Job: turn the right front wheel of a delivery vehicle when the tie rod pushes or pulls. 100 a year.

Datum: the point where the kingpin axis crosses the axle height.

- The steel knuckle has a flat front face 22 mm ahead, 36 mm wide and 62 mm high, centred on the datum. It has two M10 threads, 11 mm above and below, and between them a level groove 6 mm high and 3 mm deep.
- The tie rod's M10 joint must sit 96 mm ahead and 31 mm outboard. Its ball centre is 50 mm below the datum, and a spacer under the arm ends 32 mm below it.
- The steering can load the rod with 2.9 kN either way, level and across the vehicle.

The arm is exposed to spray and stones, and losing it means losing the steering.

Losing this piece loses the steering, so it is milled in one piece from quenched and tempered 42CrMo4, then zinc plated.

A 14 mm thick foot lies on the knuckle, held by two M10 screws. The rod pulls 50 mm below their middle and tries to twist the foot, so a 5.96 mm tongue, 2.8 mm high, runs the foot's full 30 mm width in the groove.

The arm itself is a 12 mm plate at the foot's lower edge. Its top is 20 mm below the datum, which leaves 1 mm under the lower screw's 16 mm head. It ends in a 13 mm radius eye with a 10.5 mm hole.

The narrowest section near the foot is about 25 x 12 mm. There 2.9 kN at 54 mm gives 130 MPa in bending. The rod's offset below the plate adds about 56 MPa of bending and 70 MPa of torsion: some 230 MPa together, about a third of the steel's yield. A 13 mm fillet eases the inside corner.

The part in CadQuery (millimetres):

```python
"""Right steering arm."""

from math import cos, radians, sin
import cadquery as cq

SIDES = (-1, 1)
CLEAR = {3: 3.4, 4: 4.5, 5: 5.5, 6: 6.6, 8: 9, 10: 10.5, 12: 12.5, 16: 16.5}
KNUCKLE_FRONT = 22
ARM_AHEAD, ARM_OUT, ARM_T, ARM_EYE_R, ARM_HALF, ARM_UNDER, ARM_TOP, ARM_FOOT_T, ARM_SCREW_Z = 96, 31, 12, 13, 15, -32, 22, 14, 11
TONGUE_W, TONGUE_H = 6, 3  # keys the arm to the knuckle


def polar(radius, angle, centre=(0, 0)):
    return centre[0] + radius * cos(radians(angle)), centre[1] + radius * sin(radians(angle))


ARM_ROOT = -KNUCKLE_FRONT - ARM_FOOT_T


def arm_plan(side, back=-KNUCKLE_FRONT):
    """Reaches ahead of the kingpin and out toward the wheel, so that the inner wheel turns further."""
    eye, waist = (-ARM_AHEAD, side * ARM_OUT), (ARM_ROOT - 4, side * ARM_HALF)
    start, middle, end = [polar(ARM_EYE_R, side * angle, eye) for angle in (65, 150, 240)]
    return (
        cq.Workplane("XY", origin=(0, 0, ARM_UNDER))
        .moveTo(*start)
        .threePointArc(middle, end)
        .lineTo(ARM_ROOT, -side * ARM_HALF)
        .lineTo(back, -side * ARM_HALF)
        .lineTo(back, side * ARM_HALF)
        .lineTo(*waist)
        .close()
    )


side = 1

arm = (
    arm_plan(side)
    .extrude(ARM_T)
    .edges(cq.selectors.NearestToPointSelector((ARM_ROOT - 4, side * ARM_HALF, ARM_UNDER + ARM_T / 2)))
    .fillet(ARM_EYE_R)
)
foot = cq.Workplane("XY", origin=(ARM_ROOT, 0, ARM_UNDER)).box(
    ARM_FOOT_T, 2 * ARM_HALF, ARM_TOP - ARM_UNDER, centered=(False, True, False)
)
tongue = cq.Workplane("XY", origin=(-KNUCKLE_FRONT, 0, 0)).box(
    2 * (TONGUE_H - 0.2), 2 * ARM_HALF, TONGUE_W - 0.04
)
eye_hole = (
    cq.Workplane("XY", origin=(-ARM_AHEAD, side * ARM_OUT, ARM_UNDER))
    .circle(CLEAR[10] / 2)
    .extrude(ARM_T)
)
screw_holes = (
    cq.Workplane("YZ", origin=(ARM_ROOT, 0, 0))
    .pushPoints([(0, s * ARM_SCREW_Z) for s in SIDES])
    .circle(CLEAR[10] / 2)
    .extrude(ARM_FOOT_T)
)

result = arm.union(foot).union(tongue).cut(eye_hole).cut(screw_holes)
```
